We need the piece of vacuum wall that widens a diffusion pump just below its inlet. Heights are below the inlet face.

- Top: it enters a socket of 160.5 mm bore in the inlet flange and stops on a step at 10 mm. The bore there is 157 mm.
- Bottom: it meets the edge of a stainless belt at 98 mm, 244 mm inside and 247 mm outside.
- Inside: a baffle ring 194 mm across has its top at 98 mm. Gas needs at least 145 cm² between ring and wall.
- Outside: the flange's back is at 22 mm. M8 nuts on a 181 mm circle need 25 mm of room behind it. A 9.5 mm water pipe will lie on the wall and cool it.

The wall sees high vacuum and oil vapour inside, and 1 bar outside. Both joints must be vacuum-tight. Yearly need: 300.

Gas has to get round the baffle ring, yet the nuts need room above the bulge. A slope at 43 degrees to the axis serves both. It bends out of the neck from 42 mm below the inlet face, which leaves about 27 mm behind the flange at a nut's inner edge. Its nearest point is 22.4 mm from the ring's edge, taken as sharp, so the passage is π × (97 + 113.4) × 22.4 = 148 cm².

The piece is spun from one disc of 304L. At 300 a year, a spinning former costs less than deep-drawing tools, and the stainless needs no coat in the vacuum. The wall is 1.52 mm, like the belt it butts against. Outside pressure gives a hoop stress of only 0.1 × 122/(1.52 × 0.73) = 11 MPa.

Both corners have 8 mm radii on the inside face, so the sheet flows round them. About 3 mm of straight wall remains at the lower edge, which lets it line up with the belt for welding.

The part in CadQuery (millimetres):

```python
"""Shoulder."""

import math

import cadquery as cq

WALL = 1.52
NECK_R = 78.5
BELT_R = 122
KNUCKLE = 8
NECK_TOP = -10
NECK_END = -45
BELT_TOP = -92
SEAM = -98

# The slope leans away from the vertical by this angle
lean = math.atan2(BELT_R - NECK_R, NECK_END - BELT_TOP)
sin, cos = math.sin(lean), math.cos(lean)
trim = KNUCKLE * math.tan(lean / 2)  # from a sharp corner to the end of its arc

# Ends of the slope between the two knuckles, on the inside of the sheet
slope_top = (NECK_R + trim * sin, NECK_END - trim * cos)
slope_end = (BELT_R - trim * sin, BELT_TOP + trim * cos)

result = (
    cq.Workplane("XZ")
    # inside, downwards
    .moveTo(NECK_R, NECK_TOP)
    .lineTo(NECK_R, NECK_END + trim)
    .tangentArcPoint(slope_top, relative=False)
    .lineTo(*slope_end)
    .tangentArcPoint((BELT_R, BELT_TOP - trim), relative=False)
    .lineTo(BELT_R, SEAM)
    # outside, back up
    .lineTo(BELT_R + WALL, SEAM)
    .lineTo(BELT_R + WALL, BELT_TOP - trim)
    .tangentArcPoint((slope_end[0] + WALL * cos, slope_end[1] + WALL * sin), relative=False)
    .lineTo(slope_top[0] + WALL * cos, slope_top[1] + WALL * sin)
    .tangentArcPoint((NECK_R + WALL, NECK_END + trim), relative=False)
    .lineTo(NECK_R + WALL, NECK_TOP)
    .close()
    .revolve(360, (0, 0, 0), (0, 1, 0))
)
```
